A sloping trough under the tanks of a slide stainer is open at both ends. Each end needs a wall that also carries the trough and part of the deck above.

Datum: the level top of two bearers, and the trough's front face.

- The trough is 2 mm stainless sheet, 300 mm wide. Its underside is 13 mm up at the front and 5 mm at the back at the left end; 22 and 14 mm at the right end.
- Bearers: 30 mm wide, centres 68 and 218 mm back.
- Deck underside: 147 mm up. Its front lip hangs 15 mm lower, 2 to 4 mm back, with a 2 mm inside bend.
- With a blocked drain, water stands up to 85 mm high.
- Load per end, from tanks, sheet metal and backed-up water: (220 + 110 + 100) / 2 = 215 N.
- Water, ethanol, xylene and stains.
- Yearly need: 400.

The trough slopes in two directions while bearers and deck are level. A flat plate at each end settles this: its lower edge stands level on the bearers, and the trough is welded to its face at whatever height the slope asks. The same plate therefore serves both ends.

It is laser-cut from 2 mm stainless 316, which withstands the solvents. It matches the trough's thickness, so both edges take similar heat in TIG welding. No bends are needed.

The plate is 300 mm wide and 147 mm high, and its top edge supports the deck. On the bearers' 22 mm flats the pressure is 215 / (2 × 22 × 2) = 2.4 MPa.

A notch 7 mm wide and 16 mm high at the upper front corner lets the deck's lip pass with 1 mm below it. The notch starts 131 mm above the bearers, far above the highest water.

CAD program (build123d, mm):

```python
"""Basin end: the wall at either end of the trough.

y runs back and z up; the bearers' top is at z = 100, the trough's front face at y = 222.
"""

from build123d import *

T = 2  # sheet of the cabinet and the wet parts
BOTTOM = 65
FLOOR_T = 3
FLOOR = BOTTOM + T + FLOOR_T
DECK = 249
DECK_FRONT = 224
BASIN_Y0 = DECK_FRONT - T
BASIN_Y1 = 522
BEARER = 30
BEARER_TOP = FLOOR + BEARER
X = Vector(1, 0, 0)
Y = Vector(0, 1, 0)


def prism(axis, outline, start, end):
    """An outline of (u, v) or (u, v, corner radius), extruded along X, Y or Z."""
    plane = Plane.YZ.offset(start) if axis == X else Plane.XZ.offset(-start) if axis == Y else Plane.XY.offset(start)
    with BuildPart() as body:
        with BuildSketch(plane) as sketch:
            Polygon(*[p[:2] for p in outline], align=None)
            for u, v, radius in (p for p in outline if len(p) == 3):
                fillet(sketch.vertices().sort_by_distance((u, v, 0))[0], radius)
        extrude(amount=end - start, dir=axis)
    return body.part


y0, y1, top = BASIN_Y0, BASIN_Y1, DECK - T

result = prism(X, [(y0, BEARER_TOP), (y1, BEARER_TOP), (y1, top), (y0 + 7, top), (y0 + 7, DECK - 18, 1), (y0, DECK - 18)], -T / 2, T / 2)
```
